- Each of a boring mill's four lead screws ends in a pair of greased taper roller bearings. This part closes the open end: it keeps grease in and iron chips out, and lets a fitter grease the bearings.
- Datum: the housing's flat outer face. The bearing seat in it is 72 mm wide, and the bearing's inner ring is level with the face.
- A lock nut, 45 mm in diameter, stands out 12 mm, and the screw's end 14 mm. Both turn, at up to 320 rpm.
- The housings have three M5 threads on an 84 mm circle.
- The grease nipple has an M8x1 stud, 5.5 mm long.
- The lock nut sets the bearings, so no screw thrust reaches this part.
- It is taken off to reset the bearings during twenty years of service.
- 80 a year.

With no thrust to carry, the cap is a cup sized by what turns inside it.

- **Material and process:** C45, turned from the solid and painted. One size fits all four screws.
- **Cup:** 70 mm wide and 16 mm deep. The screw's end clears the floor by 2 mm, and the lock nut has 12.5 mm round it for grease. The cup is nearly as wide as the 72 mm bearing seat, so grease can reach the rollers.
- **Floor:** 7 mm thick, with the M8x1 thread in its middle. The 5.5 mm stud ends inside the floor and can't touch the turning screw.
- **Rim:** 98 mm outside, which leaves 2 mm of metal on both sides of the 10 mm counterbores on the 84 mm circle.
- **Screws:** the counterbores are 11 mm deep, so 12 mm is left under the heads. Short M5x20 screws then reach 8 mm into the housing, and their heads are sunk, where they can't be knocked.

The screw holes are drilled in a jig, so any cap fits any housing.

The part in build123d (millimetres):

```python
"""Thrust cap. Keeps the grease in a pair of thrust bearings, and chips off their lock nut."""

import math
from typing import NamedTuple
from build123d import *

PX = Vector(1, 0, 0)
UP = Vector(0, 0, 1)
DOWN = -UP


def length(span):
    return span[1] - span[0]


def at_angle(radius, angle, centre=(0, 0)):
    return (centre[0] + radius * math.cos(math.radians(angle)), centre[1] + radius * math.sin(math.radians(angle)))


def place(at, axis=UP, toward=None):
    """The place of a piece whose z lies along axis, and whose x points toward."""
    if toward is None:
        toward = PX if abs(axis.Z) > 0.9 else UP - axis * axis.Z
    return Plane(Vector(at), x_dir=toward, z_dir=axis).location


def at_z(axis, z):
    return Vector(*axis, z)


def round_z(d, axis, span):
    return Solid.make_cylinder(d / 2, abs(length(span)), Plane(at_z(axis, min(span))))


def outline(points):
    return Face(Wire.make_polygon(points))


def spun(profile):
    """A solid of revolution about z from (radius, z) points."""
    return Solid.revolve(outline([(r, 0, z) for r, z in profile]), 360, Axis.Z)


def turned(start, *steps, bore=0, edge=0):
    """Steps of (diameter, up to z) from z = start, with a chamfer on both ends."""
    profile, z = [], start
    for d, end in steps:
        profile += [(d / 2, z), (d / 2, end)]
        z = end
    if edge:
        first, last = profile[0][0], profile[-1][0]
        profile = [(first - edge, start), (first, start + edge), *profile[1:-1], (last, z - edge), (last - edge, z)]
    return spun([(bore / 2, start), *profile, (bore / 2, z)])


def join(*solids):
    add(list(solids))


def cut(*solids):
    add(list(solids), mode=Mode.SUBTRACT)


CLEARANCE = {4: 4.5, 5: 5.5, 6: 6.6, 8: 9, 10: 11, 12: 13.5, 16: 17.5, 24: 26}
COUNTERBORE = {4: 8, 5: 10, 6: 11, 8: 15, 10: 18, 12: 20, 16: 26, 24: 40}


class Screws(NamedTuple):
    """A set of like screws: seats lie under the heads, way is where the shanks point, grip is what they clamp."""
    d: int
    long: int
    way: Vector
    seats: list
    grip: float
    sunk: float = 0
    button: bool = False
    headless: bool = False

    def holes(self, series=CLEARANCE):
        steps = [(COUNTERBORE[self.d], 0)] if self.sunk else []
        hole = turned(-self.sunk, *steps, (series[self.d], self.grip))
        return [place(seat, self.way) * hole for seat in self.seats]

    def taps(self):
        hole = round_z(self.d, (0, 0), (self.grip, self.long + self.d / 2))
        return [place(seat, self.way) * hole for seat in self.seats]

    def only(self, *indices):
        return self._replace(seats=[self.seats[k] for k in indices])

    def at(self, *places):
        """The same set on copies of its piece, which all face one way."""
        way = (places[0] * Pos(self.way)).position - places[0].position
        return self._replace(way=way, seats=[(p * Pos(Vector(seat))).position for p in places for seat in self.seats])


def ring(d, count, z, start=45):
    return [(*at_angle(d / 2, start + 360 * k / count), z) for k in range(count)]


THRUST_CAP_SCREWS = Screws(5, 20, DOWN, ring(84, 3, 12, 60), 12, 11)
NIPPLE_THREAD = (16, 23)  # M8x1

with BuildPart() as cap:
    join(turned(0, (98, NIPPLE_THREAD[1]), edge=1))
    cut(turned(0, (70, NIPPLE_THREAD[0]), (8, NIPPLE_THREAD[1])), *THRUST_CAP_SCREWS.holes())

result = cap.part
```
